Between a drive's fixed housing and the head that turns on it there is a gap of 8 mm. The part in this gap covers the main bearing and keeps coolant out. Datum: the housing's face on the swivel axis.

- The bearing's 85 mm seat is open at that face. Its outer ring lies 1 mm deeper and must not be pressed.
- The shaft is 70 mm thick and turns by 180°. A bought lip seal, 70 × 78 × 5, runs on it.
- The housing has M5 threads at (±37.5, ±37.5) and (−83, ±30).
- A 5 mm air hole at (−75, −20), ringed by an O-ring 9 mm outside, has to be shut against 8 bar.
- Nothing may touch the turning head.
- 300 are needed a year.

The gap sets the thickness: 6 mm leaves 2 mm to the head, and the six screws are countersunk so that nothing stands out. I mill it from 6061-T6 plate in two set-ups and anodise it.

A disc of 120 mm covers the bearing. A tongue, 82 wide, runs on to X −95 and shuts the air hole, where 8 bar on 9 mm lifts it with only 51 N.

A spigot of 84.9 mm centres the plate in the bearing's seat. It is 0.9 high, so 0.1 mm stays free above the outer ring and the plate seats on the housing.

The lip seal presses into a 78 mm bore from the bearing side and rests on a 1.4 mm ledge, which clears the shaft by 1 mm. A face groove for an 88 × 1.5 O-ring seals the joint round the bearing.

The model, in CadQuery:

```python
"""Bearing plate. Covers the head bearing and holds the shaft seal; its tongue shuts the lower air link."""

import cadquery as cq

LEAD_IN = 0.5
PLATE_R, PLATE_T, TONGUE_L, TONGUE_W, TONGUE_CORNER = 60, 6, 95, 82, 4
PLATE_SPIGOT, PLATE_SPIGOT_D, PLATE_LIP_D = 0.9, 84.9, 72  # the spigot stops short of the bearing, so the plate seats on the housing
SHAFT_SEAL, PLATE_SEAL = (70, 78, 5), (88, 1.5)
PLATE_SCREWS = [(x, s * y) for x, y in ((37.5, 37.5), (-37.5, 37.5), (-83, 30)) for s in (1, -1)]
FACE_GROOVE = (2.2, 1.15)  # width and depth, for a cord of 1.5

COUNTERSINK = 3.0  # ISO 10642 M5: a cone of 11.5 over a hole of 5.5
SHAFT_SEAL_Z = PLATE_SPIGOT - SHAFT_SEAL[2] - 0.5


def plate_outline():
    """The round plate with its tongue, below z = 0."""
    disc = cq.Workplane("XY").circle(PLATE_R).extrude(-PLATE_T)
    return (
        cq.Workplane("XY", origin=(-TONGUE_L, 0, -PLATE_T))
        .box(TONGUE_L, TONGUE_W, PLATE_T, centered=(False, True, False))
        .edges("|Z and <X")
        .chamfer(TONGUE_CORNER)
        .union(disc)
        .edges("|Z")
        .edges(cq.selectors.BoxSelector((-PLATE_R, -PLATE_R, -PLATE_T), (0, PLATE_R, 0)))
        .fillet(8)
    )


# spigot, with the seat of the shaft seal and its lead-in
plate = (
    plate_outline()
    .faces(">Z")
    .workplane(origin=(0, 0, 0))
    .circle(PLATE_SPIGOT_D / 2)
    .extrude(PLATE_SPIGOT)
    .faces(">Z")
    .workplane(origin=(0, 0, PLATE_SPIGOT))
    .cboreHole(PLATE_LIP_D, SHAFT_SEAL[1], PLATE_SPIGOT - SHAFT_SEAL_Z)
    .faces(">Z")
    .edges(cq.selectors.RadiusNthSelector(0))
    .chamfer(LEAD_IN)
)

# face groove for the cord
width, depth = FACE_GROOVE
plate = plate.cut(
    cq.Workplane("XY")
    .circle((sum(PLATE_SEAL) + width) / 2)
    .circle((sum(PLATE_SEAL) - width) / 2)
    .extrude(-depth)
)

# countersunk screws, from below
plate = (
    plate.faces("<Z")
    .workplane(origin=(0, 0, -PLATE_T))
    .pushPoints(PLATE_SCREWS)
    .cskHole(5.5, 5.5 + 2 * COUNTERSINK, 90)
)

result = plate
```
